Upper housing of a small wheeled plush toy. Datum: the floor under the body's centre line, 41.5 mm behind the front of the coat; x to the tail, y to the right, z up.

- Closes a base whose rim is at z = 12.
- Fills an egg-shaped coat 89 x 56 mm outside, with its crown at z = 41.5; the cloth is 4 mm thick.
- Three 1.7 x 10 mm tapping screws come from below. They leave the base at (36, ±8, 16.4) and (-29, 5, 9.6), with over 4 mm of thread left.
- At the front screw it also holds down a swinging ring, 4.15 mm inside and 6.2 mm outside, whose top is at z = 9.55.
- A speaker, 20 mm across with a 16.8 mm opening, faces up at (12, 0, 32.5).
- A 1.3 mm pin end rolls to and fro under it at y = -5.7, from x = -24 to -27.6; the pin's top is at z = 5.65.
- The motor's back is at y = -10.4, its axis at x = 20.3, z = 19.3; it must not creep out.
- A tail root, 3 mm thick and 12 mm high, enters at the rear, centred at z = 15.5.
- A cat leans on it with 50 N.
- 200,000 a year.

A closed dome that carries 50 N and holds many small features suits an ABS moulding with a 1.2 mm wall, drawn straight up. Its outside lies 4.05 mm inside the fur, which leaves 0.05 mm for glue.

Everything inside hangs from the roof and tapers toward its free end, so one core forms it. Two 3.8 mm bosses meet the rear screws. The front boss is 5 mm across, so it overlaps the 4.15 mm hole of the swinging ring and keeps it down. A rail of 5.4 x 1.8 mm covers the rolling pin's path and ends at z = 5.7, 0.05 mm above it. A rib stands 0.4 mm behind the motor.

A ring with a 20.25 mm recess centres the speaker. Above it are 13 holes of 2.7 mm, all within the speaker's opening, with 1.2 mm of wall between neighbours. The roots of bosses, ribs and ring are rounded by 0.6 mm, since the paw's load enters the wall there. The rear slot is open at the rim, so the tail's root can be tucked in.

CAD program (build123d, mm):

```python
"""Shell."""

import functools
import math
from bisect import bisect
from build123d import *

SNOUT_X, RUMP_X, WAIST_Z = -41.5, 47.5, 12
PLAN = (6, 28, 13, 33, 26, 17)
BACK = (14, 29.5, 10.5, 28, 22, 18)
BELLY = (7, 21, 15.5, 36, 26, 8.5)
FULL_ABOVE, FULL_BELOW = 2.2, 3  # 2 is an ellipse, more is squarer
PILE = 4  # plush with its pile laid down
SEAM_ALLOWANCE = 6  # cloth beyond each stitch line, which lies in the backing under the pile
TAIL_AT = (45, 0, 15.5)
TAIL_T = 3
TAIL_EDGE = [(0, 6), (30, 5.8), (52, 5), (69, 3.4), (77, 1.7)]  # (from the root, half width)
TAIL_TUCK, TAIL_PLAY = SEAM_ALLOWANCE + 3, 0.3  # its root runs on through pile and seam into a slot of the housing
WALL = 1.2
GLUE_GAP = 0.05
CORNER_R = WALL / 2  # inside corners of the housing's walls
FINE_DRAFT = 0.6
DRAFT = 1
OUTSIDE, INSIDE = PILE + GLUE_GAP, PILE + GLUE_GAP + WALL
MID_WALL = (OUTSIDE + INSIDE) / 2
PILOT_D = 1.4
BOSS_D = 3.8
REAR_SCREWS = [(36, -8), (36, 8)]
REAR_TOP_Z = 16.4
REAR_BOSS_CORE, PIVOT_BOSS_CORE = 9, 10
SPEAKER_X = 12
SPEAKER_Z = 32.5
SPEAKER_D = 20
SPEAKER_OPEN = 16.8
SPEAKER_RING = 1.8
SOUND_HOLE_D, SOUND_PITCH = 2.7, 3.9
AXLE_X = 20
TYRE_D = 16
MODULE = 0.3
PINION_TEETH, LAST_PINION_TEETH, WHEEL_TEETH = 9, 10, 27
MOTOR_L = 12
KEEPER, KEEPER_GAP, KEEPER_ABOVE = (1.2, 3.5), 0.4, 2  # a rib of the shell behind the motor
CASE_Y = 1.6


def polar(centre, radius, angle):
    return (centre[0] + radius * math.cos(math.radians(angle)), centre[1] + radius * math.sin(math.radians(angle)))


AXLE = (AXLE_X, TYRE_D / 2)  # the four axes of the drive, as (x, z)
LAST_MESH, MIDDLE_MESH, FIRST_MESH = 35, 85, 150  # direction of each next axis
SECOND_GEAR = polar(AXLE, MODULE * (LAST_PINION_TEETH + WHEEL_TEETH) / 2, LAST_MESH)
FIRST_GEAR = polar(SECOND_GEAR, MODULE * (PINION_TEETH + WHEEL_TEETH) / 2, MIDDLE_MESH)
MOTOR = polar(FIRST_GEAR, MODULE * (PINION_TEETH + WHEEL_TEETH) / 2, FIRST_MESH)
FRONT_X = -24
FRONT_D = 10
TRAIL = 5
PIVOT_Y = 5
PIVOT = (FRONT_X - TRAIL, PIVOT_Y)
PIVOT_TOP_Z = 9.6
PIVOT_BOSS_D = 5
FRONT_END_D = 1.3
RAIL_AT, RAIL = (-25.9, -5.7, (FRONT_D + FRONT_END_D) / 2 + 0.05), (5.4, 1.8)
MIN_Z = (Align.CENTER, Align.CENTER, Align.MIN)


@functools.cache
def outline(line, inset):
    """Points on one outline of the body, moved in by inset."""
    crest, size, snout, ahead, behind, rump = line
    arcs = (Edge.make_bezier((SNOUT_X, 0), (SNOUT_X, snout), (crest - ahead, size), (crest, size)),
            Edge.make_bezier((crest, size), (crest + behind, size), (RUMP_X, rump), (RUMP_X, 0)))
    spots = [arc.position_at(k / 120) + arc.tangent_at(k / 120).cross(Vector(0, 0, inset)) for arc in arcs for k in range(121)]
    return [p.X for p in spots], [p.Y for p in spots]


def size_at(line, x, inset):
    xs, sizes = outline(line, inset)
    k = bisect(xs, x)
    return sizes[k - 1] + (sizes[k] - sizes[k - 1]) * (x - xs[k - 1]) / (xs[k] - xs[k - 1])


def body_point(x, angle, inset=0):
    """A point of the cross-section at x; angle 0 is the right flank, 90 the back."""
    c, s = math.cos(math.radians(angle)), math.sin(math.radians(angle))
    line, full = (BACK, FULL_ABOVE) if s > 0 else (BELLY, FULL_BELOW)
    r = (abs(c) ** full + abs(s) ** full) ** (-1 / full)
    return Vector(x, size_at(PLAN, x, inset) * r * c, WAIST_Z + size_at(line, x, inset) * r * s)


@functools.cache
def body_form(inset):
    """The egg-shaped body, inset below the tips of the fur."""
    middle, half = (SNOUT_X + RUMP_X) / 2, (RUMP_X - SNOUT_X) / 2 - inset
    sections = []
    for step in range(6, 175, 8):
        points = [body_point(middle - half * math.cos(math.radians(step)), angle, inset) for angle in range(-90, 270, 15)]
        sections.append(Wire([Edge.make_spline(points, periodic=True, parameters=list(range(len(points) + 1)))]))
    return Solid.make_loft(sections)


def peg(at, d, length, way=(0, 0, 1), draft=DRAFT):
    """A round boss or core pin, d across where it starts; it narrows from there, or widens if the draft is negative."""
    plane = Plane(at, z_dir=way)
    if not draft:
        return Solid.make_cylinder(d / 2, length, plane)
    return Solid.make_cone(d / 2, d / 2 - length * math.tan(math.radians(draft)), length, plane)


def rib(plane, long, wide, high, draft=DRAFT):
    """A drafted block that stands on the plane."""
    lean = 2 * high * math.tan(math.radians(draft))
    return Solid.make_loft([Wire.make_rect(long, wide, plane), Wire.make_rect(long - lean, wide - lean, plane.offset(high))], ruled=True)


def tail_slot(way):
    """Room for the tail's seam allowance: the shell's part of it (1) or the chassis's (-1), which widens toward the rim."""
    x, _, z = TAIL_AT
    end = z + way * (TAIL_EDGE[0][1] + 2 * TAIL_PLAY)
    return rib(Plane((x - TAIL_TUCK / 2, 0, end), x_dir=(1, 0, 0), z_dir=(0, 0, -way)), TAIL_TUCK + 2, TAIL_T + TAIL_PLAY, abs(end - WAIST_Z) + 1, -3)


def sound_holes():
    rings = [(0, 0)] + [polar((0, 0), r, a + turn) for r, turn in ((SOUND_PITCH, 0), (SOUND_PITCH * math.sqrt(3), 30)) for a in range(0, 360, 60)]
    return [(SPEAKER_X + x, y) for x, y in rings]


with BuildPart() as shell:
    add(body_form(OUTSIDE))
    with Locations((0, 0, WAIST_Z)):
        Box(120, 80, 40, align=MIN_Z, mode=Mode.INTERSECT)
    add(body_form(INSIDE), mode=Mode.SUBTRACT)
    # screw bosses, the front pin's rail, the motor's keeper and the speaker's ring, trimmed to the wall
    bosses = [((x, y, REAR_TOP_Z), BOSS_D, REAR_BOSS_CORE) for x, y in REAR_SCREWS] + [((*PIVOT, PIVOT_TOP_Z), PIVOT_BOSS_D, PIVOT_BOSS_CORE)]
    inner = [peg(at, d, 30, draft=-FINE_DRAFT) for at, d, _ in bosses]
    keeper = (MOTOR[0], CASE_Y - MOTOR_L - KEEPER_GAP - KEEPER[1] / 2, MOTOR[1] + KEEPER_ABOVE)
    inner += [rib(Plane(at), *section, 25, -FINE_DRAFT) for at, section in ((RAIL_AT, RAIL), (keeper, KEEPER))]
    ring_foot = (SPEAKER_X, 0, SPEAKER_Z - SPEAKER_RING)
    ring = peg(ring_foot, SPEAKER_D + 2.4, 10, draft=-DRAFT) - peg(ring_foot, SPEAKER_D + 0.25, SPEAKER_RING)
    inner.append(ring - peg((SPEAKER_X, 0, SPEAKER_Z), SPEAKER_OPEN + 1, 10))
    add([solid & body_form(MID_WALL) for solid in inner])
    *_, within_ring, inside, _ = shell.faces().filter_by(GeomType.BSPLINE).sort_by(SortBy.AREA)
    fillet([edge for root in inside.inner_wires() for edge in root.edges()] + within_ring.edges(), CORNER_R)  # the roots of them all
    for at, _, depth in bosses:
        add(peg(at, PILOT_D, depth, draft=FINE_DRAFT), mode=Mode.SUBTRACT)
    add([peg((x, y, SPEAKER_Z + 1.5), SOUND_HOLE_D, 6, draft=0) for x, y in sound_holes()], mode=Mode.SUBTRACT)
    add(tail_slot(1), mode=Mode.SUBTRACT)

result = shell.part
```
